- Middle wheel of a toy car's drive: 3:1 down from the motor, then the small half of another 3:1.
- Turns on a fixed 2 mm steel pin between two faces 8.4 mm apart. Datum: the inner face, on the pin's axis.
- Motor pinion: acetal, 9 teeth, module 0.5, 20 degrees, shifted +0.45; 9 mm away, from -0.5 to 7.1 mm.
- Axle wheel: acetal, 30 teeth, module 0.5, shifted -0.3, 15.8 mm across; 10 mm away, from 4.2 to 7.2 mm. It may float 0.2 mm each way.
- The axle wheel's hub passes beside the first stage: stay within 7.5 mm of the pin there.
- 4,300 rpm idle; 1.9 mN m running, 6.8 stalled. Greased, some lint.
- Yearly need: 200,000.

Both mates are acetal, so this wheel is nylon: unlike plastics wear less on each other. At this number it is moulded in one piece, with no joint between the stages to slip.

The ratios ask for 27 and 10 teeth. The large wheel is 14.1 mm across and 3 mm wide. The axle wheel overlaps it in side view, so the two must stay apart along the pin; the large wheel ends 1 mm short of it, more than both floats together.

The small wheel is 5 mm wide against a 3 mm mate, so float never shortens the contact. Stalled, its teeth carry 6.8 / 2.5 = 2.7 N, only some 7 MPa at their roots. It is shifted by +0.3 to match its mate, which leaves 0.9 mm between tooth root and bore.

The bore is 2.12 mm, free on the pin. Rings 0.8 mm deep in both faces thin the large wheel's web to 1.4 mm, close to the rim's 1 mm, so it cools evenly and stays round.

The part in CadQuery (millimetres):

```python
"""Compound gear. z runs outward along the pin from the large wheel's inner end face, which lies 0.2 mm from the brief's datum when the gear is centred between the two fixed faces."""

import math
import cadquery as cq

LEAD_IN = 0.3
FINE_PLAY = 0.12  # of the small bearings that keep gears in mesh and the wheels straight
MODULE = 0.5
SHIFT = 0.45  # of the motors' pinions; their wheels have its opposite
AXLE_SHIFT = 0.3  # likewise in the last stage
ADDENDA = (0.95, 1.05)  # of pinions and wheels: a contact ratio of 1.39 or more, and 1.18 with all the bearings' play
TIP_CLEARANCE = 0.3
BACKLASH = 0.1  # comes off the wheels
COMPOUND_TEETH = (27, 10)
GEAR_W = 3
PINION_W = 5
GEAR_PIN = 2  # diameter


def bore(d, depth, lead_in=LEAD_IN):
    """A cored hole with a lead-in at its mouth."""
    return turned([(0, 0), (d / 2 + lead_in, 0), (d / 2, lead_in), (d / 2, depth), (0, depth)])


def teeth(count, shift):
    """A spur gear's outline with a tooth on +x."""
    pitch_r, angle = MODULE * count / 2, math.radians(20)
    (own, mate), thinned = (ADDENDA, 0) if shift > 0 else (ADDENDA[::-1], BACKLASH)
    base, tip, root = pitch_r * math.cos(angle), pitch_r + MODULE * (own + shift), pitch_r - MODULE * (mate + TIP_CLEARANCE - shift)
    involute = lambda r: math.tan(a := math.acos(min(base / r, 1))) - a
    half = lambda r: (MODULE * (math.pi / 2 + 2 * shift * math.tan(angle)) - thinned) / (2 * pitch_r) + involute(pitch_r) - involute(r)
    at = lambda r, a: (r * math.cos(a), r * math.sin(a))
    middle, step = 0.6 * base + 0.4 * tip, 2 * math.pi / count
    gear = cq.Workplane("XY").moveTo(*at(root, -half(base)))
    for k in range(count):
        a = k * step
        if k:
            gear = gear.lineTo(*at(root, a - half(base)))
        gear = (
            gear.lineTo(*at(base, a - half(base)))
            .threePointArc(at(middle, a - half(middle)), at(tip, a - half(tip)))
            .lineTo(*at(tip, a + half(tip)))
            .threePointArc(at(middle, a + half(middle)), at(base, a + half(base)))
            .lineTo(*at(root, a + half(base)))
        )
    return gear.close()


def turned(points):
    """A section (r, z) revolved about z."""
    return cq.Workplane("XZ").polyline(points).close().revolve(360, (0, 0, 0), (0, 1, 0))


def dish(outer, inner, face, way):
    """A ring that cores a gear's web."""
    return turned([(inner, face), (inner + 0.2, face + way * 0.8), (outer - 0.2, face + way * 0.8), (outer, face)])


wheel = (
    teeth(COMPOUND_TEETH[0], -SHIFT)
    .extrude(GEAR_W)
    .cut(dish(4.9, 3.4, GEAR_W, -1))
    .cut(dish(4.9, 2.3, 0, 1))
)
pinion = teeth(COMPOUND_TEETH[1], AXLE_SHIFT).extrude(PINION_W).translate((0, 0, GEAR_W))

result = wheel.union(pinion).cut(bore(GEAR_PIN + FINE_PLAY, GEAR_W + PINION_W))
```
